In a robot hand, each driven finger joint needs a small shaft that passes torque from a worm wheel to the forked knuckle around it. The wheel's hub is 8.1 mm long with a hexagonal bore 4.02 mm across flats; the fork is 14 mm wide overall, with an 8.2 mm gap for the hub and hexagonal holes of 4.025 mm through both aluminium cheeks, all on one axis. The joint works at 0.6 N m, and a clutch slips at 2.2 N m when the finger is knocked. Nothing may stand out beyond the cheeks, the joint should have no felt play, and 800 are needed a year.

Hexagon bar, drawn to order at 3.9 mm since stock is 4 mm, already has the right section, so the pin is only cut to length, tumbled to take off the burrs and blackened. It is 42CrMo4.

At 3.9 mm across flats it slides through wheel and fork by hand. Retaining compound fills the 0.12 mm that remains and takes away the play; a press fit would push on the small gear's bearings.

The length is 13.6 mm, so each end lies 0.2 mm below the cheek's face and still engages 2.7 mm of it.

When the clutch slips, each end passes half of 2.2 N m. A hexagon's torsion modulus is about 0.188 × 3.9³ = 11.2 mm³, which gives 1,100 / 11.2 = 98 MPa. Even if one cheek took it all, 196 MPa would be well within this steel.

CAD program (build123d, mm):

```python
"""Hexagon pin."""

import math
from build123d import *

FINGER_D = 14
HEX_PIN = 3.9  # across flats; retaining compound fills its play in the worm wheel and the knuckle


def polar(radius, angle):
    return Vector(radius, 0).rotate(Axis.Z, angle)


def both(value):
    return -value, value


def polygon(points, radius=0):
    face = Face(Wire.make_polygon([tuple(p) for p in points]))
    face = face if face.normal_at().Z > 0 else -face
    return face.fillet_2d(radius, face.vertices()) if radius else face


def prism(face, start, end, plane=Plane.XY, mode=Mode.ADD):
    """Extrudes a flat outline between two heights over a plane."""
    extrude(plane.offset(start) * face, end - start, dir=plane.z_dir, mode=mode)


def hexagon(width):
    return polygon([polar(width / math.sqrt(3), 60 * k) for k in range(6)])


with BuildPart() as pin:
    prism(hexagon(HEX_PIN), *both(FINGER_D / 2 - 0.2))

result = pin.part
```
